At a robot arm's elbow, a slipping clutch inside the upper arm drives the forearm through this shaft. The clutch limits the torque to 85 N m, which the shaft must carry at every knock.

Positions in mm from the joint's middle plane, positive to the left:
- 6002 bearings, 15 mm bore, at −40 to −31 and 31.8 to 40.8
- clutch hub, 15 mm bore with a 5 mm keyway, from −31 to 12
- right forearm plate, inner face at −47: it takes all the torque, through four M6 screws on a 25 mm circle and four 4 mm dowels on a 28 mm circle, set 45° apart
- left forearm plate, inner face at 47: one M8 screw along the axis clamps it and the sleeves between, through a cap whose 15 mm spigot centres the plate and reaches in to 44

The upper arm's outer faces are at ±40. Hub, sleeves and left bearing slide on from the left. 100 a year.

Only the right plate takes torque, so the shaft has a flange at that end and nothing larger than its journal at the other. The flange is 38 mm across and 6 mm thick, from −47 to −41. A step of 18 mm diameter then bears on the right bearing's inner ring and keeps the flange 1 mm off the arm.

The journal is 14.98 mm, so hub and bearings slide on. It ends at 43, 1 mm short of the cap's spigot, so that the M8 screw clamps the stack.

At 85 N m the solid 15 mm section sees 128 MPa of shear. Taken as a 12 mm core beside the key seat, it sees 250 MPa, which calls for 42CrMo4. The key seat is 40 mm long: 11.3 kN on 35 × 2 mm is 162 MPa. The four dowels take 1.5 kN each, so the screws only clamp.

It is turned against the tailstock. The seat is then milled, and the flange tapped and reamed.

The model, in CadQuery:

```python
"""Elbow shaft."""

import cadquery as cq

BEARINGS = {"6204": (20, 28.6, 47, 14), "6004": (20, 27, 42, 12), "6002": (15, 20.4, 32, 9), "6802": (15, 17.9, 24, 5), "6201": (12, 18.3, 32, 10)}
LEAD_IN = 0.5
SLIP_FIT = 0.02
DOWEL = 4
KEY_DEPTH = {3: (1.8, 1.4), 5: (3, 2.3), 6: (3.5, 2.8)}  # DIN 6885: in the shaft, in the hub
STAGE = (60, 80)
HEAD_T = 10
HEAD_Y = STAGE[0] / 2 + HEAD_T
CLUTCH_END = 12
ELBOW_SHAFT_D = 15
ELBOW_FLANGE_D = 38
ELBOW_BOLT_R = 12.5
ELBOW_KEY = 40
ELBOW_DOWEL_R = 14
FOREARM_Y = 47


def key_seat(shaft, width, length, z):
    """A DIN 6885 seat on the +x side of a shaft along z."""
    return (
        cq.Workplane("YZ")
        .workplane(offset=shaft / 2 - KEY_DEPTH[width][0])
        .center(0, z)
        .slot2D(length, width, 90)
        .extrude(width)
    )


ELBOW_SEAT_Y = HEAD_Y - BEARINGS["6002"][3]  # the right bearing's inner face lies at -ELBOW_SEAT_Y
ELBOW_KEY_Y = (CLUTCH_END - ELBOW_SEAT_Y) / 2


def make_elbow_shaft():
    """z runs from the right side to the left; the flange drives the right forearm plate."""
    r, end = (ELBOW_SHAFT_D - SLIP_FIT) / 2, HEAD_Y + 3
    flange = (
        cq.Workplane("XY")
        .workplane(offset=-FOREARM_Y)
        .circle(ELBOW_FLANGE_D / 2)
        .extrude(FOREARM_Y - HEAD_Y - 1)
        .edges("%CIRCLE")
        .chamfer(LEAD_IN)
        .faces(">Z")
        .workplane()
        .polarArray(ELBOW_BOLT_R, 45, 360, 4)
        .hole(6)
        .faces(">Z")
        .workplane()
        .polarArray(ELBOW_DOWEL_R, 0, 360, 4)
        .hole(DOWEL)
    )
    shaft = (
        flange.faces(">Z")
        .workplane()
        .circle(9)
        .extrude(1)
        .faces(">Z")
        .workplane()
        .circle(r)
        .extrude(HEAD_Y + end)
        .faces(">Z")
        .edges()
        .chamfer(LEAD_IN)
        .faces(">Z")
        .workplane()
        .hole(8, 20)
    )
    return shaft.cut(key_seat(ELBOW_SHAFT_D, 5, ELBOW_KEY, ELBOW_KEY_Y))


result = make_elbow_shaft()
```
